Under a cargo drone's battery tray the body needs a closed underside against spray and stones.

Datum: x aft, y from the centre line, z above ground, in mm.

- The tray's flat floor has its underside at z 590, x −120 to 219, y ±165.
- Two payload rails, 25 wide, are screwed up to the tray through this part: M5 at x −74, −34, 36, 106, 146, y ±150. Steel washers 15 across carry the clamping force; the rails may lie 1 to 2 below the tray.
- Frame plates above have their underside at z 764, the avionics deck at z 762 (x −402 to −136) and the beams at z 768. The beams have their outer faces at y ±205.
- Cooling air enters from a duct on each flank, x −140 to −45, around z 650.
- An M16 payload socket faces down at x −148, y 0.
- Room: x −340 to 745, down to z 550.
- Water must drain. 120 a year.

The part carries no load, only weather and knocks, so I form it from ASA sheet, with a finished wall of 1.2 mm. The skin is about 0.8 m², drawn from a mouth of 0.42 m², so a 1.2 mm sheet would thin to about 0.6 mm on average. It takes 2.5 mm sheet, pushed into a hollow mould by a plug that is set so that the floor comes out at 1.2 mm, as thick as the rails' washers.

Its floor lies flat against the tray. The rails trap it there along their length, and it needs no screws of its own. Plastic would creep under the rails' screws, so the holes are 15.5 mm wide and the steel washers stand inside them, metal to metal.

The rim is one level cut at z 761, 3 mm below the frame plates, 1 mm below the deck and 7 mm below the beams. The sides lean in by about 6° toward the floor, the keel's by 3° and the sunk panels by 2°, which lets the deep shape leave its mould. A sunk panel in each flank breaks up the flat sheet and stiffens it.

Three 22 mm holes on each side, 33 mm apart, let in the cooling air. Behind the tray the floor drops into a keel at z 560, with a 6 mm drain. A 16.5 mm hole takes the payload socket.

Ahead of the tray the floor is level. With the keel's drain alone, water that comes in with the cooling air could stand there round the payload socket, so a second 6 mm hole, at x −148, y 60, lets it out.

The part in CadQuery (millimetres):

```python
"""Belly."""

import cadquery as cq

SIDES = (-1, 1)  # left, right
Y = cq.Vector(0, 1, 0)
Z = cq.Vector(0, 0, 1)
PANEL_D = 16
TRAY_Z = 590
RAIL_Y = 150
RAIL_BOLTS = (-74, -34, 36, 106, 146)
RAIL_WASHER_D = 15
SHELL = 1.2
BELLY_Z, BELLY_RIM = TRAY_Z - SHELL, 761
BELLY_SIDE = ((0, 204, BELLY_RIM), (0, 1, -0.1))
BELLY_HULL = [((0, 0, BELLY_Z), (0, 0, -1)), BELLY_SIDE, ((0, 189, 612), (0, 1, -0.7)), ((-308, 0, 640), (-1, 0, -0.08)), ((-308, 115, 640), (-0.8, 1, -0.14)),
              ((-175, 0, BELLY_Z), (-0.15, 0, -1)), ((560, 0, BELLY_Z), (0.8, 0, -1)), ((736, 0, BELLY_RIM), (1, 0, -0.1)), ((736, 165, BELLY_RIM), (0.5, 1, -0.2)), ((0, 0, 830), (0, 0, 1))]
BELLY_KEEL = [((0, 0, 560), (0, 0, -1)), ((0, 208, BELLY_RIM), (0, 1, -0.05)), ((0, 200, 590), (0, 1, -0.9)), ((242, 0, 560), (-1, 0, -0.6)), ((232, 0, 600), (-1, 0, -0.06)),
              ((335, 0, 560), (0.25, 0, -1)), ((470, 0, 600), (1, 0, -0.06)), ((0, 0, 820), (0, 0, 1))]
BELLY_RECESS = [((0, 186, 690), (0, -1, 0.04)), ((0, 186, 712), (0, -0.7, 1)), ((120, 186, 712), (0.3, -0.7, 1)), ((4, 186, 650), (-1, -0.5, 0.05)), ((216, 186, 650), (1, -0.3, 0.05)),
                ((0, 260, 0), (0, 1, 0)), ((0, 0, 540), (0, 0, -1))]  # the sunk panel in the right flank
BELLY_VENT_XS, BELLY_VENT_Z, BELLY_VENT_D, PAYLOAD_PLUG_X = (-125, -92, -59), 650, 22, -148


def drill(body, bores):
    """Cuts round holes in a part, from (mouth, direction into the piece, diameter, depth)."""
    return body.cut(cq.Workplane().newObject([cq.Solid.makeCylinder(d / 2, depth, at, way) for at, way, d, depth in bores]))


def faceted(facets, inset, blend, twins=SIDES):
    """The body inside all facets, its edges blended, and its skin moved in by inset."""
    body = cq.Workplane().box(4000, 4000, 4000)
    for at, way in facets:
        for side in twins if way[1] else (1,):
            out = cq.Vector(way[0], side * way[1], way[2]).normalized()
            plane = cq.Plane(cq.Vector(at[0], side * at[1], at[2]) - out * blend, normal=out)
            body = body.cut(cq.Workplane(plane).rect(10000, 10000).extrude(9000))
    skins = body.solids().shell(blend - inset, kind="arc").shells().vals()
    return cq.Workplane(obj=cq.Solid.makeSolid(max(skins, key=lambda s: s.Area())))


def seams(body, *parts):
    """The edges of a body along which its parts meet."""
    old = cq.Compound.makeCompound([e for part in parts for e in part.edges().vals()])
    return body.edges().filter(lambda e: old.distance(cq.Vertex.makeVertex(*e.positionAt(0.5).toTuple())) > 1e-3)


def meet(facet, at, way, inset=0.0):
    """Where a line meets a facet on the right side, and the facet's direction."""
    out = cq.Vector(facet[1]).normalized()
    return cq.Vector(at) + way * (((cq.Vector(facet[0]) - cq.Vector(at)).dot(out) - inset) / way.dot(out)), out


def across(v, side):
    return cq.Vector(v.x, side * v.y, v.z)


def through_shell(seats):
    """Holes through a shell, from (point outside, direction outward, diameter)."""
    return [(cq.Vector(at) + out * 2, out * -1, d, SHELL + 5) for at, out, d in seats]


def belly_body(inset):
    hull = faceted(BELLY_HULL, inset, 9)
    keel = faceted(BELLY_KEEL, inset, 7)
    body = seams(hull.union(keel), hull, keel).fillet(4 + inset)
    recesses = faceted(BELLY_RECESS, -inset, 4, twins=(1,)).mirror("XZ", union=True)
    return seams(body.cut(recesses), body, recesses).fillet(3 - inset)


BELLY_HOLES = through_shell([*(((x, side * RAIL_Y, BELLY_Z), Z * -1, RAIL_WASHER_D + 0.5) for x in RAIL_BOLTS for side in SIDES), ((PAYLOAD_PLUG_X, 0, BELLY_Z), Z * -1, PANEL_D + 0.5),
                             *((*(across(v, side) for v in meet(BELLY_SIDE, (x, 0, BELLY_VENT_Z), Y)), BELLY_VENT_D) for x in BELLY_VENT_XS for side in SIDES),
                             ((290, 0, 560), Z * -1, 6), ((PAYLOAD_PLUG_X, 60, BELLY_Z), Z * -1, 6)])  # the last two drain the keel and the floor ahead of the tray


def make_belly():
    belly = belly_body(0).cut(belly_body(SHELL))
    belly = belly.cut(cq.Workplane("XY", origin=(0, 0, BELLY_RIM)).rect(4000, 4000).extrude(1000))
    return drill(belly, BELLY_HOLES)


result = make_belly()
```
